The lid of a puffing cannon's barrel swings on a hinge below the mouth and is latched above it. Two side pieces carry both pivots; this is the near one. Datum: the barrel's axis, at the front face of the plate that it is welded to.

- Hinge pin, 25 mm: 125 ahead, 120 below.
- Latch bush, 28 mm outside: 25 ahead, 150 above.
- At both pivots, the inner face is 40 mm from the barrel's middle plane.
- The mouth is 170 mm across and reaches 55 ahead, where the seal lies.
- The lid, 150 mm across, swings out forward between the side pieces.
- The plate behind reaches from 165 below to 200 above.

Users want to see the seal from the side with the lid shut. This side takes 4.2 kN forward at the hinge and 3.2 kN at the latch; the swinging lid then pulls the hinge up or down, square to the barrel's axis, with 3.5 kN. Hot steam and washing. 100 a year.

The pivots want plates 80 mm apart, but the lid is 150 wide. So the cheek is one 8 mm plate of 304 stainless, laser-cut and bent four times at 45°. It stands 40 mm from the middle plane at the pivots and steps out to 90 beside the mouth, which gives the lid 15 mm of room. The inside bend radius is one thickness.

It is 160 mm long and as tall as the plate behind. An opening 83 mm deep, with R36 corners, is cut into the bulge from the rear edge. It ends 28 mm ahead of the seal, which therefore stays in view. Its upper and lower edges lie only 19 mm from a bend, while a press die for this plate bears 25 mm or more away, so the opening is cut after bending; cut before, these edges would hang in the die and not bend fully.

The opening leaves a root 76 mm high below it. The lid's pull bends that with 3.5 kN x 125 mm, or 437,000 / (8 x 76² / 6) = 57 MPa, which hot 304 bears. The hinge hole sees 4,200 / (25 x 8) = 21 MPa.

Both holes are finished after welding, in line with the opposite pair. The cheek is passivated with the barrel.

The model, in OpenSCAD:

```openscad
// Near cheek, from the brief's datum: x points to the far side, y up and z (here called UP) ahead.

$fn = 96;
EPS = 0.01;

SIDES = [-1, 1]; // below and above the barrel's axis
PIVOT = 25;
CHEEK_X = 775;
CHEEK_W = 160;
CHEEK_T = 8;
CHEEK_TOP = 200;
CHEEK_BOTTOM = -165;
CHEEK_GAP = 80;
CHEEK_BULGE = 50;
CHEEK_FLAT = 52;
NOTCH_W = 83;
NOTCH_RUN = 52;
NOTCH_R = 36;
CHEEK_R = 15;
HINGE_X = 900;
HINGE_Z = -120;
LATCH_X = 800;
LATCH_Z = 150;
LATCH_BUSH_D = 28;

BEND_R = 1.5 * CHEEK_T; // at the sheet's middle line
BEND_ANGLE = 45;
BEND_STEPS = 12;

crest = (CHEEK_GAP + CHEEK_T) / 2 + CHEEK_BULGE;

function arc(centre, r, from, to) = [
    for (i = [0 : BEND_STEPS])
        let (a = from + (to - from) * i / BEND_STEPS)
        centre + r * [cos(a), sin(a)]
];

function reverse(points) = [for (i = [len(points) - 1 : -1 : 0]) points[i]];

// One side of the far cheek's sheet, offset from its middle line.
function cheek_side(offset) =
    let (
        y = (CHEEK_GAP + CHEEK_T) / 2,
        run = BEND_R * tan(BEND_ANGLE / 2),
        foot = [y + BEND_R, CHEEK_FLAT + CHEEK_BULGE + run],
        shoulder = [crest - BEND_R, CHEEK_FLAT - run]
    )
    concat(
        [[y + offset, CHEEK_BOTTOM]],
        arc([foot.x, -foot.y], BEND_R - offset, 180, 180 - BEND_ANGLE),
        arc([shoulder.x, -shoulder.y], BEND_R + offset, -BEND_ANGLE, 0),
        arc(shoulder, BEND_R + offset, 0, BEND_ANGLE),
        arc(foot, BEND_R - offset, 180 + BEND_ANGLE, 180),
        [[y + offset, CHEEK_TOP]]
    );

// Sheet bent at an inside radius of one thickness
module sheet() {
    linear_extrude(CHEEK_W)
        polygon(concat(cheek_side(CHEEK_T / 2), reverse(cheek_side(-CHEEK_T / 2))));
}

// The cheek seen along x, with its front corners rounded
module outline() {
    hull() {
        translate([CHEEK_BOTTOM, -EPS])
            square([CHEEK_TOP - CHEEK_BOTTOM, EPS]);
        for (y = [CHEEK_BOTTOM + CHEEK_R, CHEEK_TOP - CHEEK_R])
            translate([y, CHEEK_W - CHEEK_R])
                circle(r = CHEEK_R);
    }
}

module notch() {
    offset(r = NOTCH_R)
        square([2 * (NOTCH_RUN - NOTCH_R), 2 * (NOTCH_W - NOTCH_R)], center = true);
}

module far_cheek() {
    difference() {
        intersection() {
            sheet();
            rotate([90, 0, 90])
                linear_extrude(crest + CHEEK_T)
                    outline();
        }

        translate([crest, 0, 0])
            cube([CHEEK_BULGE, 2 * (CHEEK_FLAT + CHEEK_T), 2 * NOTCH_W], center = true);
        for (s = SIDES)
            translate([crest, s * CHEEK_FLAT, 0])
                rotate([90, 0, 90 + s * BEND_ANGLE])
                    linear_extrude(2 * CHEEK_T, center = true)
                        notch();

        for (h = [[PIVOT, HINGE_X, HINGE_Z], [LATCH_BUSH_D, LATCH_X, LATCH_Z]])
            translate([0, h[2], h[1] - CHEEK_X])
                rotate([0, 90, 0])
                    cylinder(d = h[0], h = crest);
    }
}

mirror([1, 0, 0])
    far_cheek();
```
